Design the front cover of a laser cutting head. It keeps fume, dust and sparks off the focus drive and a circuit board.

Datum: the head's flat sealing face, 74 wide and 254 high, from its lower edge; sides as seen from the front.
- A foam gasket 4 wide and 1.5 thick runs round the face, to be squeezed to 1 mm.
- M3 threads face sideways in supports 69.7 across, 9 in front of the face, at heights 69 and 136.
- A moving scale reaches 36.5 in front. It is read through a glued pane, 17.9 x 7.9 x 2, centred at height 52.
- A 9 mm cable bundle enters from above, 6 right of centre and 24 in front. It is connected before the cover goes on. A separate foam piece seals round it.
- A 1.8 mm coaxial cable leaves at the bottom of the face, 27 right.

200 a year.

A box with one open side suits moulding, and flame-retardant PC-ABS stands up to stray sparks. At 200 a year the tool has to stay simple. The shell is drawn off its open side with 1° draft, and one slide forms the cable slot in the top. The four 3.4 mm screw holes in the sides are drilled afterwards, which saves more slides.

Walls are 2 mm. The rim stands 1 mm off the sealing face, so it squeezes the 1.5 mm gasket by a third. The front wall's inside lies 38 mm from the face, 1.5 mm clear of the scale.

The cable slot is 36 x 14 mm. A mouth 11 mm wide at the rim leads into it, because the shell must slide on over cables that are already connected. The coaxial cable gets a notch 2.6 mm wide in the lower rim. The 18 x 8 mm sight opening leaves 0.05 mm round the pane for glue.

CAD program (CadQuery, mm):

```python
"""Head shell. The sealing face lies at y = 40, its lower edge at z = 126 and its middle at x = 0. The front looks to +y, so right as seen from the front is -x."""

import cadquery as cq

CLEARANCE = {2.5: 2.9, 3: 3.4, 4: 4.5, 5: 5.5, 6: 6.6, 8: 9, 10: 11, 16: 18}
MOULD_DRAFT = 1


def pair(half, centre=0):
    return (centre - half, centre + half)


HEAD_W = 74
HEAD_FRONT = 40
SHELL_FRONT = 80
BODY_Z = (131, 380)
FOCUS_Y = 60
LEDGE_Z = (190, 200)
SHELL_WALL, SHELL_Z, SHELL_SLOT = 2, (BODY_Z[0] - 5, BODY_Z[1]), (pair(18), pair(7, FOCUS_Y + 4))
SHELL_CABLE_X = -6
SHELL_RIM = HEAD_FRONT + 1
SHELL_LUG_Z = 262
SHELL_HOLE = (0, 49, sum(LEDGE_Z) / 2)
SIGHT_W = 18
SIGHT_H = 8
SIGHT_Z = 178
COAX_X = -27


def rounded(plane, u, v, r, length, taper=0):
    section = cq.Sketch().rect(u[1] - u[0], v[1] - v[0]).vertices().fillet(r)
    return (
        cq.Workplane(plane)
        .workplane(offset=length[0])
        .center(sum(u) / 2, sum(v) / 2)
        .placeSketch(section)
        .extrude(length[1] - length[0], taper=taper)
    )


def shell_form(inset):
    """The shell's outside, or the room that lies so far inside it."""
    rim = cq.Plane(origin=(0, SHELL_RIM, 0), xDir=(-1, 0, 0), normal=(0, 1, 0))
    return (
        rounded(
            rim,
            pair(HEAD_W / 2 - inset),
            (SHELL_Z[0] + inset, SHELL_Z[1] - inset),
            4.5 - inset,
            (0, SHELL_FRONT - SHELL_RIM - inset),
            taper=MOULD_DRAFT,
        )
        .faces(">Y")
        .edges()
        .fillet(3 - inset)
    )


def shell_slot(top):
    """The cables' way, with a mouth to the rim by which the shell slides on over them."""
    middle, z = sum(SHELL_SLOT[1]) / 2, (SHELL_Z[1] - 2 * SHELL_WALL, top)
    mouth = (
        cq.Workplane("XY", origin=(SHELL_CABLE_X, 0, z[0]))
        .polyline([(-5.5, SHELL_RIM), (5.5, SHELL_RIM), (5, middle), (-5, middle)])
        .close()
        .extrude(z[1] - z[0])
    )
    return rounded("XY", *SHELL_SLOT, 6, z).union(mouth)


def shell_moulding():
    return (
        shell_form(0)
        .cut(shell_form(SHELL_WALL))
        .cut(shell_slot(SHELL_Z[1]))
        .cut(rounded("XZ", pair(SIGHT_W / 2), pair(SIGHT_H / 2, SIGHT_Z), 3, (-SHELL_FRONT, SHELL_WALL - SHELL_FRONT)))
        .cut(rounded("XY", pair(1.3, COAX_X), pair(3.6, HEAD_FRONT), 1.2, pair(5, SHELL_Z[0])))  # the sensor cable fills it, with a dab of sealant
    )


screw_holes = (
    cq.Workplane("YZ", origin=(-HEAD_W / 2, 0, 0))
    .pushPoints([(SHELL_HOLE[1], z) for z in (SHELL_HOLE[2], SHELL_LUG_Z)])
    .circle(CLEARANCE[3] / 2)
    .extrude(HEAD_W)
)

result = shell_moulding().cut(screw_holes)
```
